The canopy gives a toy quadcopter its look, a white football boot, and covers the electronics. Sizes in mm; z up from the craft's centre, toe toward -y.

- Deck: z 7.2, 0.85 thick, round-ended plan 72 x 27. Lips 0.8 high stand 1.1 inside the outline at toe and heel.
- Deck slots for fastening: x ±4.8 to ±6.6, at y -19 and 1, 4.4 wide. In each, a tooth 1.8 wide reaches in to x ±6.15.
- Propellers: 44 mm discs at (±35.5, ±33.5), tips at about z 13.5; keep 2 clear.
- Power button: 4.6 across at (0, -28). Its flange, 6.4 across, must stop against the canopy at z 14.
- Aerial: upright wire at (0, 29.5), up to z 30.5.
- Air must get out at the top.
- It comes off without tools, takes printing, and its mould may have two slides.

The look asks for a smooth, printable skin, so I choose ABS from a polished mould, 0.9 mm thick. The sole follows the deck's outline; the flanks lean in from 27 mm toward 19.6 mm at the ankle, which leaves the propeller tips about 2.3 mm. The ankle rises to z 33.5, over the aerial.

- Four strips hang from the crown through the deck's slots. Each has a window that snaps over a tooth, with 0.15 mm to spare behind the catch. A squeeze on the flanks frees them. Two slides under the sole form the windows.
- A short tube in the toe ends at z 14 and stops the button's flange. Its bore is 5.0 mm there and widens upward for draft.
- Laces stand 0.45 mm proud and seams are sunk 0.2 mm, so the boot reads as one before printing.
- Four pentagonal holes in the football on the ankle let the air out.

The part in CadQuery (millimetres):

```python
"""Boot."""

import math
import cadquery as cq

DRAFT = 0.7
WALL = 0.85  # thickness of the deck
LATCH_PLAY = 0.15  # behind each catch
BODY_L = 72
BODY_W = 27
SOLE = 7.2
SEAM_W = 0.5
SEAM_DEEP = 0.2
BOOT_WALL = 0.9
BOOT_TOP = 33.5
ANKLE_W = 19.6
BOOT = [
    ((BODY_W - BODY_L) / 2, 17.5, 3.6, 2.2),
    (-18.5, 17.7, 3.6, 2.2),
    (-14.5, 18, 3.6, 2.2),
    (-10.5, 18.4, 3.6, 2.2),
    (-6.5, 18.8, 3.6, 2.2),
    (-2.5, 19.3, 3.6, 2.2),
    (1, 20.2, 3.6, 2.2),
    (4.1, 21.9, 3.6, 2.2),
    (6.2, 24.4, 3.7, 2.2),
    (7.8, 27.4, 3.9, 2.2),
    (9.2, 30.4, 4.3, 2.3),
    (10.7, 32.6, 5.5, 2.7),
    (12.7, 33.4, 8.5, 3.8),
    (15.5, BOOT_TOP, 13, 5.5),
    (18.8, BOOT_TOP, 17, 7),
    ((BODY_L - BODY_W) / 2, BOOT_TOP, 18, 7.5),
]
BADGE_Y = 21
BADGE_D = 14.4
VENT_R = 2.1
LACES_Y = [-13.2 + 3 * k for k in range(5)]
LACE_SPAN = 14
LACE_W = 0.9
LACE_H = 0.45
THROAT = (11.6, -17.2)  # sunk tongue in front of the laces: width, front
TOE_SEAM = (20.6, -33, -11)  # width, front, where it ends
WELT = (0.8, 0.3)  # finer seam round it: distance, width
EYESTAY = [(10.3, -11.5), (8.9, -6), (9.2, 0.5)]  # seam beside the laces
EYESTAY_CURL = [(8.3, -0.6), (7.2, 0.7), (5.4, 0.9)]  # round the last eyelet
PERFORATIONS = [(0, -21.8), (2.4, -22.5), (4.6, -23.4), (1.3, -19.8), (3.7, -20.6), (5.8, -21.6)]
TABS_Y = (-19, 1)  # snap tabs of the boot
TAB_X = 6.5
TAB_W = 4
TAB_LOW = 4.1
TOOTH = (0.35, 1.8)  # what the deck's tooth reaches into a tab's window, and its width
BUTTON_Y = -28
BUTTON_D = 4.6
BUTTON_TOP = 17.6
BUTTON_SEAT = 14
CORNERS = [(-1, -1), (-1, 1), (1, 1), (1, -1)]  # front right, rear right, rear left, front left


def frustum(a, b):
    """The solid between two polygons, with flat sides."""
    sides = [[p, q, s, r] for p, q, r, s in zip(a, a[1:] + a[:1], b, b[1:] + b[:1])]
    faces = [cq.Face.makeFromWires(cq.Wire.makePolygon([cq.Vector(*p) for p in corners], close=True)) for corners in (a, b, *sides)]
    return cq.Workplane(obj=cq.Solid.makeSolid(cq.Shell.makeShell(faces)))


def block(x, y, start, end, draft=DRAFT):
    """A rib or pocket, x by y at the height start, that narrows toward end."""
    less = abs(end - start) * math.tan(math.radians(draft))
    return frustum(*[[(sx * (x / 2 - off), sy * (y / 2 - off), z) for sx, sy in CORNERS] for z, off in ((start, 0), (end, less))])


def boot_arch(y, top, fullness, crown, inset):
    """Evenly spaced points on the left half of the boot's section at y, from the sole to the ridge. The flank leans in toward the ankle."""
    fine, count = [], 24
    for k in range(301):
        z = top - (top - SOLE + inset) * (1 - k / 300) ** crown
        share = (z - SOLE) / (BOOT_TOP - SOLE)
        flank = (BODY_W + (ANKLE_W - BODY_W) * (0.6 * share + 0.4 * share ** 2)) / 2 - inset
        fine.append(cq.Vector(flank * (1 - (max(z - SOLE, 0) / (top - SOLE)) ** fullness) ** (1 / crown), y, z))
    run = [0]
    for a, b in zip(fine, fine[1:]):
        run.append(run[-1] + (b - a).Length)
    points = []
    for k in range(count):
        s = k * run[-1] / count
        i = max(j for j, r in enumerate(run) if r <= s)
        points.append(fine[i] + (fine[i + 1] - fine[i]) * ((s - run[i]) / (run[i + 1] - run[i])))
    return [*points, cq.Vector(0, y, top)]


def revolved_skin(arch, way):
    """The skin that an arch sweeps in half a turn about the upright axis below its ridge."""
    y = arch.Center().y
    low, high = sorted((arch.startPoint(), arch.endPoint()), key=lambda p: p.z)
    foot = cq.Vector(0, y, low.z)
    outline = cq.Wire.assembleEdges([arch, cq.Edge.makeLine(high, foot), cq.Edge.makeLine(foot, low)])
    half = cq.Solid.revolve(cq.Face.makeFromWires(outline), 180.0, cq.Vector(0, y, 0), cq.Vector(0, y, way))
    return next(face for face in half.Faces() if face.geomType() != "PLANE")


def boot_body(inset=0):
    """The boot as a solid, so far inside its skin: two flanks through the arches, closed by a revolved toe and heel."""
    arches = []
    for k, (y, top, *fullness) in enumerate(BOOT):
        slope = math.atan2(BOOT[k + 1][1] - BOOT[k - 1][1], BOOT[k + 1][0] - BOOT[k - 1][0]) if 0 < k < len(BOOT) - 1 else 0
        arches.append(boot_arch(y + inset * math.sin(slope), top - inset * math.cos(slope), *fullness, inset))
    flank = cq.Face.makeSplineApprox(arches, tol=0.02, minDeg=3, maxDeg=3)
    toe, _, _, heel = sorted(flank.Edges(), key=lambda e: e.Center().y)
    skin = [flank, flank.mirror("YZ"), revolved_skin(toe, -1), revolved_skin(heel, 1)]
    rim = [min((e for e in face.Edges() if e.Length() > 1), key=lambda e: e.Center().z) for face in skin]
    sole = cq.Face.makeFromWires(cq.Wire.assembleEdges(rim))
    return cq.Workplane(obj=cq.Solid.makeSolid(cq.Shell.makeShell([*skin, sole])))


def seams(y=0):
    """The workplane from which the seams rise, with its origin at y."""
    return cq.Workplane("XY", origin=(0, y, SOLE + 4))


def toe_seam(out, seam):
    """A seam round the toe, so far outside TOE_SEAM."""
    width, front, _ = TOE_SEAM
    length, width = BODY_L + 2 * out, width + 2 * out
    return (
        seams(front + BODY_L / 2)
        .slot2D(length + seam, width + seam, 90)
        .slot2D(length - seam, width - seam, 90)
        .extrude(BOOT_TOP)
    )


def arc_seam(points, width):
    """A seam with round ends along the arc through three points."""
    arc = cq.Edge.makeThreePointArc(*[cq.Vector(x, y, 0) for x, y in points])
    (a, b, c), (d, e, f) = [
        [arc.positionAt(t) + arc.tangentAt(t).cross(cq.Vector(0, 0, side * width / 2)) for t in (0, 0.5, 1)]
        for side in (1, -1)
    ]
    tail = arc.positionAt(0) - arc.tangentAt(0) * (width / 2)
    tip = arc.positionAt(1) + arc.tangentAt(1) * (width / 2)
    return (
        seams()
        .moveTo(a.x, a.y)
        .threePointArc(b, c)
        .threePointArc(tip, f)
        .threePointArc(e, d)
        .threePointArc(tail, a)
        .close()
        .extrude(BOOT_TOP)
    )


body = boot_body()

lace_step = LACES_Y[1] - LACES_Y[0]
lace_l = math.hypot(LACE_SPAN, lace_step)
lace_angle = math.degrees(math.atan2(lace_step, LACE_SPAN))
lace_sketch = (
    cq.Sketch()
    .push([(0, (y0 + y1) / 2) for y0, y1 in zip(LACES_Y, LACES_Y[1:])])
    .rect(lace_l, LACE_W, lace_angle)
    .rect(lace_l, LACE_W, -lace_angle)
    .reset()
    .push([(s * LACE_SPAN / 2, y) for s in (-1, 1) for y in LACES_Y])
    .circle(LACE_W)
    .reset()
    .clean()
)
laces = (
    cq.Workplane("XY", origin=(0, 0, BUTTON_SEAT))
    .placeSketch(lace_sketch)
    .extrude(10)
    .intersect(body.translate((0, 0, LACE_H)))
)

width, front, end = TOE_SEAM
stitching = (
    toe_seam(*WELT)
    .union(toe_seam(0, SEAM_W))
    .cut(seams(end).rect(BODY_W, BODY_L, centered=(True, False)).extrude(BOOT_TOP))
    .union(seams(THROAT[1]).rect(width, SEAM_W, centered=(True, False)).extrude(BOOT_TOP))
    .union(seams(THROAT[1]).rect(THROAT[0], LACES_Y[0] - LACE_W - THROAT[1], centered=(True, False)).extrude(BOOT_TOP))
)
for s in (-1, 1):
    stitching = stitching.union(arc_seam([(s * x, y) for x, y in EYESTAY], SEAM_W))
    stitching = stitching.union(arc_seam([(s * x, y) for x, y in EYESTAY_CURL], WELT[1]))
stitching = (
    stitching
    .union(seams().pushPoints(list({(s * x, y) for s in (-1, 1) for x, y in PERFORATIONS})).circle(0.4).extrude(BOOT_TOP))
    .union(seams(BUTTON_Y).circle(BUTTON_D / 2 + WALL).extrude(BOOT_TOP))
    .union(seams(BADGE_Y).circle(BADGE_D / 2 + SEAM_W).circle(BADGE_D / 2).extrude(BOOT_TOP))
    .cut(body.translate((0, 0, -SEAM_DEEP)))
)

fittings = (
    cq.Workplane("XY", origin=(0, BUTTON_Y, BUTTON_SEAT))
    .circle(BUTTON_D / 2 + BOOT_WALL)
    .extrude(BUTTON_TOP - BUTTON_SEAT)
)
for s in (-1, 1):
    for y in TABS_Y:
        fittings = fittings.union(block(BOOT_WALL, TAB_W, SOLE, SOLE + 15, -0.55).translate((s * (TAB_X - BOOT_WALL / 2), y, 0)))
fittings = fittings.intersect(body.translate((0, 0, -BOOT_WALL / 2)))

boot = body.union(laces).cut(stitching).cut(boot_body(BOOT_WALL)).union(fittings)
for y in TABS_Y:  # tabs with a lead-in, whose windows snap over the deck's teeth; a squeeze on the flanks frees them
    tabs = (
        cq.Workplane("XZ", origin=(0, y, 0))
        .polyline([
            (TAB_X - BOOT_WALL, SOLE),
            (TAB_X - BOOT_WALL, TAB_LOW),
            (TAB_X - BOOT_WALL / 2, TAB_LOW),
            (TAB_X, TAB_LOW + 1.1),
            (TAB_X, SOLE),
        ])
        .close()
        .extrude(TAB_W / 2, both=True)
        .mirror("YZ", union=True)
    )
    window = (
        cq.Workplane("XY", origin=(0, y, SOLE - WALL - LATCH_PLAY))
        .box(2 * TAB_X, TOOTH[1] + 2 * LATCH_PLAY, WALL + LATCH_PLAY, centered=(True, True, False))
    )
    boot = boot.union(tabs).cut(window)

button_h = BUTTON_TOP + 1 - BUTTON_SEAT
button_r = (BUTTON_D + 0.4) / 2
button_hole = cq.Solid.makeCone(
    button_r,
    button_r + button_h * math.tan(math.radians(DRAFT)),
    button_h,
    cq.Vector(0, BUTTON_Y, BUTTON_SEAT),
    cq.Vector(0, 0, 1),
)
boot = boot.cut(cq.Workplane(obj=button_hole))

vents = (  # vents in the football on the ankle, each with a corner toward the middle
    cq.Workplane("XY", origin=(0, BADGE_Y, BOOT_TOP + 0.5))
    .polarArray(-(BADGE_D / 2 - VENT_R - 0.3), 45, 360, 4)
    .polygon(5, 2 * VENT_R)
    .extrude(-3 * BOOT_WALL)
)
result = boot.cut(vents)
```
